Between a plastic drive shaft and a soft tyre, this hub of a floor robot passes up to 0.7 N m and carries 19 N, among dust, hair and damp. Measured along the axle from the shaft's end, the shaft is a 5.6 mm square with 0.6 mm corners for 5.7 mm, a fixed 12 mm boss ends at 6 mm, the gear case's flat face lies at 13 mm and the tyre's middle at 3.5 mm, while 6.5 mm are free beyond the shaft's end. The case's face reaches 19.5 mm from the axle, and further only toward the motor, where a 5 mm boss, 20.8 mm off the axle, stands out from it to 9.6 mm. The shaft's end takes a 2.9 mm thread-forming screw and has a gate scar up to 0.6 mm high, 2 mm off the axis toward the middle of a flat; the tyre, 17 mm wide with a bore of 57.2 mm before stretching, will be moulded to suit the hub's outside, and 100,000 hubs are needed a year.

ABS is stiff and tough enough here. On the square, whose rounded corners leave about 4.4 mm of each flat, 0.7 N m over 5.6 mm of length presses with roughly 20 MPa near the corners, about half of ABS's yield stress. The screw only holds the hub on.

The hub is a cup, 58 mm across, with a rim of about 2 mm and a 2.4 mm face. Its open side reaches over the fixed boss to 1 mm from the gear case. That doesn't keep hair out: the case reaches only 19.5 mm from the axle, so for about three quarters of the way round the cup stands open by up to 7.5 mm. What guards the shaft is the fixed boss, which ends 0.4 mm from the socket; hair that winds up there has to be cleared with the hub off. Six ribs of 1.6 mm tie the socket to the rim.

The tyre stretches by 0.8 mm. Eight lugs, 1.2 mm high, keep it from turning or walking off. They sit in the middle of the rim, where the mould parts.

Four small pits in the socket's floor clear the gate scar whichever way round the shaft goes in.

The part in FreeCAD (millimetres):

```python
"""Wheel hub. Z runs along the axle: z = 0 is the gear case's flat face, and the shaft's end lies at z = -13."""

import FreeCAD as App
import Part
from FreeCAD import Vector
from math import cos, radians, sin, tan


def polar(r, angle, x=0.0, y=0.0):
    return x + r * cos(radians(angle)), y + r * sin(radians(angle))


DRAFT = 0.7
WALL = 2.0
THICK = 2.4
LEAN = tan(radians(DRAFT))
CLEAR = 3.3
HEAD = 6.4
SQUARE = 5.6
WHEEL_WIDE = 17
HUB_R = 29
HUB_KEYS, HUB_KEY = 8, (1.2, 4, 6)  # lugs that lock the tyre round and across: height, width, length


def rect(x0, x1, y0, y1, z, r=0):
    if not r:
        return Part.makePolygon([Vector(x0, y0, z), Vector(x1, y0, z), Vector(x1, y1, z), Vector(x0, y1, z), Vector(x0, y0, z)])
    up = Vector(0, 0, 1)
    return Part.Wire([
        Part.makeLine(Vector(x0 + r, y0, z), Vector(x1 - r, y0, z)),
        Part.makeCircle(r, Vector(x1 - r, y0 + r, z), up, 270, 360),
        Part.makeLine(Vector(x1, y0 + r, z), Vector(x1, y1 - r, z)),
        Part.makeCircle(r, Vector(x1 - r, y1 - r, z), up, 0, 90),
        Part.makeLine(Vector(x1 - r, y1, z), Vector(x0 + r, y1, z)),
        Part.makeCircle(r, Vector(x0 + r, y1 - r, z), up, 90, 180),
        Part.makeLine(Vector(x0, y1 - r, z), Vector(x0, y0 + r, z)),
        Part.makeCircle(r, Vector(x0 + r, y0 + r, z), up, 180, 270),
    ])


def drawn(x0, x1, y0, y1, z0, z1, r=0):
    """An extrusion with draft: it has the sketch's size at z0 and narrows toward z1."""
    d = LEAN * abs(z1 - z0)
    start = rect(x0, x1, y0, y1, z0, r)
    end = rect(x0 + d, x1 - d, y0 + d, y1 - d, z1, r - d if r else 0)
    return Part.makeLoft([start, end], True, True)


def block(x0, x1, y0, y1, z0, z1):
    return Part.makeBox(x1 - x0, y1 - y0, z1 - z0, Vector(x0, y0, z0))


def rod(x, y, d, z0, z1):
    return Part.makeCylinder(d / 2, z1 - z0, Vector(x, y, z0))


def boss(x, y, d, root, tip):
    """A drafted pin, or the hole that one leaves: d across at its tip."""
    high = abs(tip - root)
    return Part.makeCone(d / 2 + LEAN * high, d / 2, high, Vector(x, y, root), Vector(0, 0, 1 if tip > root else -1))


def spun(shape, angle):
    return shape.rotated(Vector(0, 0, 0), Vector(0, 0, 1), angle)


SCAR = 0.6
SHAFT_GATE, GATE_PIT = 2, 1.5  # radius at which a shaft's square end is gated; diameter of the pit that it sits over


def gate_pits(floor):
    """Room for the scar of a shaft's gate in the floor of a square socket, whichever way round the shaft goes in."""
    return [rod(*polar(SHAFT_GATE, a), GATE_PIT, floor - SCAR, floor) for a in range(0, 360, 90)]


HUB_SEAT = -13  # where the wheel's hub bears on the end of its shaft
WHEEL_MIDDLE = -1 - WHEEL_WIDE / 2


def hub_keys():
    high, wide, long = HUB_KEY
    key = block(HUB_R - 1, HUB_R + high, -wide / 2, wide / 2, WHEEL_MIDDLE - long / 2, WHEEL_MIDDLE + long / 2)
    return [spun(key, (k + 0.5) * 360 / HUB_KEYS) for k in range(HUB_KEYS)]


inner, outer = WHEEL_MIDDLE - WHEEL_WIDE / 2, WHEEL_MIDDLE + WHEEL_WIDE / 2

hub = boss(0, 0, 2 * HUB_R, WHEEL_MIDDLE, inner)
hub = hub.multiFuse([boss(0, 0, 2 * HUB_R, WHEEL_MIDDLE, outer)] + hub_keys()).removeSplitter()

groove = rod(0, 0, 2 * (HUB_R - 2.4), inner - 1, inner + 0.5).cut(rod(0, 0, 2 * (HUB_R - 3.6), inner - 1, inner + 0.5))
hub = hub.cut([boss(0, 0, 2 * HUB_R - 4.4, 0, inner + THICK), groove])

rib = drawn(4, HUB_R - 1, -0.8, 0.8, inner + 1, -7.6)
hub = hub.multiFuse([boss(0, 0, 10.6, inner + 1, -7.4)] + [spun(rib, a) for a in range(0, 360, 60)]).removeSplitter()

half = (SQUARE + 0.15) / 2
hub = hub.cut([
    drawn(-half, half, -half, half, -7, HUB_SEAT, 0.5),
    boss(0, 0, HEAD - 0.4, inner - 1, HUB_SEAT - WALL),
    rod(0, 0, CLEAR, inner, 0),
] + gate_pits(HUB_SEAT))

result = hub.removeSplitter()
Part.show(result)
```
